- First gear of a robot's forearm roll drive, on the motor's shaft. Datum: the motor's flange.
- Shaft 14 mm with a 5 mm key, 25 mm long; the motor's pilot stands 3 mm proud around it.
- Meshes with a 64-tooth wheel of module 1, 20°, whose teeth lie from 14 to 24 mm, at 48 mm centres.
- Up to 3.8 N m at the motor's peak, and 2,800 rev/min, with frequent reversals in grease.
- Must fit a 38 mm bore, and must not creep along the shaft.
- 40 a year.

The centres leave 48 − 32 = 16 mm for the pitch radius, so the pinion has 32 teeth and halves the speed. At 34 mm over the tips it clears the bore by 2 mm all round.

Its teeth are 12 mm wide and overlap the wheel by 1 mm at each side, so a small error in setting costs no contact. A 26 mm hub brings the length to 21 mm. With its toothed end level with the shaft's tip, the hub stops 1 mm short of the motor's pilot.

The key carries the torque. An M4 set screw in the hub, opposite the keyway, stops creep.

The peak tooth force is 3.8 / 0.016 = 240 N, which is small. The speed and the reversals call for hard flanks, so I use 16MnCr5, hobbed, case-hardened and ground.

The model, in FreeCAD:

```python
"""J4 pinion. Its toothed end, on z = 0, sits 25 mm from the motor's flange; z runs toward the flange."""

import math
import FreeCAD as App
import Part
from FreeCAD import Vector

J4_MODULE = 1
J4_PINION_TEETH = 32

WIDTH = 12
LENGTH = 21
HUB = 26
BORE = 14
BORE_EDGE = 0.5
KEY = 5
SCREW = 4
SCREW_Z = 16.5


def key_top(d, key):
    """From the axis to the floor of a hub's keyway, DIN 6885."""
    return d / 2 + {4: 1.8, 5: 2.3, 6: 2.8, 12: 3.3}[key]


def key_solid(d, key, z0, z1):
    """A keyway toward +x."""
    return Part.makeBox(key_top(d, key), key, z1 - z0, Vector(0, -key / 2, z0))


def backlash(module):
    return 0.06 * module


def gear_face(module, teeth):
    """Involute teeth of 20 degrees, the first on +x."""
    pitch_r = module * teeth / 2
    base_r, tip_r, root_r = pitch_r * math.cos(math.radians(20)), pitch_r + module, pitch_r - 1.25 * module

    def involute(r):
        a = math.acos(min(base_r / r, 1))
        return math.tan(a) - a

    def half(r):
        return (math.pi * module - 2 * backlash(module)) / (4 * pitch_r) + involute(pitch_r) - involute(r)

    start_r = max(base_r, root_r)
    edges = []
    for k in range(teeth):
        def at(r, a):
            turn = a + k * math.tau / teeth
            return Vector(r * math.cos(turn), r * math.sin(turn), 0)

        for side in (-1, 1):
            edges.append(Part.Arc(*[at(r, side * half(r)) for r in (start_r, pitch_r, tip_r)]).toShape())
            if start_r > root_r:
                edges.append(Part.LineSegment(at(root_r, side * half(start_r)), at(start_r, side * half(start_r))).toShape())
        edges.append(Part.Arc(*[at(tip_r, a * half(tip_r)) for a in (-1, 0, 1)]).toShape())
        edges.append(Part.Arc(*[at(root_r, a) for a in (half(start_r), math.pi / teeth, math.tau / teeth - half(start_r))]).toShape())
    return Part.Face(Part.Wire(Part.sortEdges(edges)[0]))


# Teeth from z = 0 to width, on a turned blank
part = gear_face(J4_MODULE, J4_PINION_TEETH).extrude(Vector(0, 0, WIDTH))
hub = Part.makeCylinder(HUB / 2, LENGTH - WIDTH, Vector(0, 0, WIDTH))
part = part.fuse(hub).removeSplitter()

# Bore, chamfered at both ends
r = BORE / 2
part = part.cut(Part.makeCylinder(r, LENGTH))
part = part.cut(Part.makeCone(r + BORE_EDGE, r, BORE_EDGE))
part = part.cut(Part.makeCone(r, r + BORE_EDGE, BORE_EDGE, Vector(0, 0, LENGTH - BORE_EDGE)))

part = part.cut(key_solid(BORE, KEY, 0, LENGTH))

# M4 set screw, opposite the keyway, through the hub's wall into the bore
part = part.cut(Part.makeCylinder(SCREW / 2, HUB / 2 + 1, Vector(0, 0, SCREW_Z), Vector(-1, 0, 0)))

result = part.removeSplitter()
Part.show(result)
```
